- Locks the lower edge of a busbar base to a 35 mm rail; two per base, 100,000 a year.
- Datum: z from the base's underside, d forward from its back.
- Rail lip: 1 thick, lower edge z 31.45, front face against the base at d 4.6. It must be held without play and must push the latch aside when the base swings in.
- Guide: vertical channel 7.6 wide, d up to 12.8, behind it a floor whose front face is d 6.4. The floor's lower edge, z 31.25, is the upper stop.
- Stroke: 2.5 down.
- Coil spring, 6 diameter, axis d 15.9, stands on z 23.3 and is 28 long at the upper stop. It pushes up with 8 N, rising to 10.5 N.
- Release: a screwdriver presses down from the front, in a notch 9 wide, z 0 to 8, up to d 31.

To hold a lip without play, the catch is a wedge at 17°. The spring drives it up behind the lip until it presses the lip on the base's floor, before the latch meets its stop. Behind a square-edged lip it seats only about 0.5 mm deep, so pull-off needs a test. A slope on its rear side lets the lip push it down. That takes 1.65 mm, which leaves 0.85 mm of the stroke.

One piece does everything: catch, a lug over the spring, and an arm that reaches forward to the notch. The arm is 5 mm wide and 2.9 mm high, with a haunch where it joins the stem. At 10.5 N on its tip it sees about 8 MPa where the haunch ends.

PA6-GF30 V0 is stiff enough and slides in the channel. The 7 mm wide stem is hollowed from both sides to a 1.8 mm web, so the mould parts on the middle plane and needs no slides.

The part in FreeCAD (millimetres):

```python
"""Rail latch."""

import math

import FreeCAD as App
import Part
from FreeCAD import Vector

DRAFT = 0.5
WALL = 1.8
PLAY = 0.2
HEIGHT = 128.3
FACE_D = 31
FOOT_Z = 23.3
RAIL_Z = HEIGHT - 79.5
RECESS = 35.3
SEAT_D = 4.6
RAIL_LOW = RAIL_Z - RECESS / 2
FLOOR_D = SEAT_D + WALL
ARM_W, ARM_Z, ARM_BEVEL = 5, (4.5, 7.4), 0.4
LATCH_W = 7
STEM_D = (FLOOR_D + PLAY, 12.6)
STEM_Z = 2.5
HAUNCH_D = 26
LUG_D = 21.3
LUG_H = 4
NOSE_Z = 27
CATCH = [(4.05, RAIL_LOW), (3.45, 33.1), (3.1, 33.1), (0.2, 29.8), (0.2, NOSE_Z)]
COIL_FITTED = 28
LUG_Z = FOOT_Z + COIL_FITTED


def inset(span, by):
    return span[0] + by, span[1] - by


def rect(depths, zs):
    return [(depths[0], zs[0]), (depths[1], zs[0]), (depths[1], zs[1]), (depths[0], zs[1])]


def side(points, x):
    return [Vector(x, -d, z) for d, z in points]


def drafted(sketch, amount, angle=DRAFT):
    """Extrudes a sketch so that it narrows on its way."""
    # The corners run counter-clockwise around the normal
    normal = Vector(-1, 0, 0)
    way = normal * amount
    shrink = abs(amount) * math.tan(math.radians(angle))
    count = len(sketch)
    inward = [normal.cross(sketch[(i + 1) % count] - sketch[i]).normalize() for i in range(count)]
    end = []
    for i in range(count):
        a, b = inward[i - 1], inward[i]
        end.append(sketch[i] + way + (a + b) * (shrink / (1 + a.dot(b))))

    faces = [Part.Face(Part.makePolygon(loop + loop[:1])) for loop in (sketch, end)]
    for i in range(count):
        j = (i + 1) % count
        faces.append(Part.Face(Part.makePolygon([sketch[i], sketch[j], end[j], end[i], sketch[i]])))
    return Part.makeSolid(Part.makeShell(faces))


def profile(points, xs):
    """A side profile, drafted from the first x to the second."""
    return drafted(side(points, xs[0]), xs[0] - xs[1])


latch = profile([(STEM_D[0], STEM_Z), (STEM_D[1], STEM_Z), (HAUNCH_D, ARM_Z[0]), (HAUNCH_D, ARM_Z[1]),
                 (STEM_D[1], ARM_Z[1]), (STEM_D[1], LUG_Z), (LUG_D, LUG_Z), (LUG_D, LUG_Z + LUG_H),
                 (STEM_D[0], LUG_Z + LUG_H), (STEM_D[0], RAIL_LOW), *CATCH, (STEM_D[0], NOSE_Z)],
                (0, LATCH_W / 2))
latch = latch.cut(profile(rect(inset(STEM_D, WALL), (ARM_Z[0], LUG_Z + WALL)), (LATCH_W / 2, WALL / 2)))
# Tip of the release arm, bevelled for a screwdriver
tip = profile([(HAUNCH_D - 1, ARM_Z[0]), (FACE_D, ARM_Z[0]), (FACE_D, ARM_Z[1] - ARM_BEVEL),
               (FACE_D - WALL, ARM_Z[1]), (HAUNCH_D - 1, ARM_Z[1])], (0, ARM_W / 2))
latch = latch.fuse(tip).removeSplitter()
latch = latch.fuse(latch.mirror(Vector(0, 0, 0), Vector(1, 0, 0))).removeSplitter()

result = latch
Part.show(result)
```
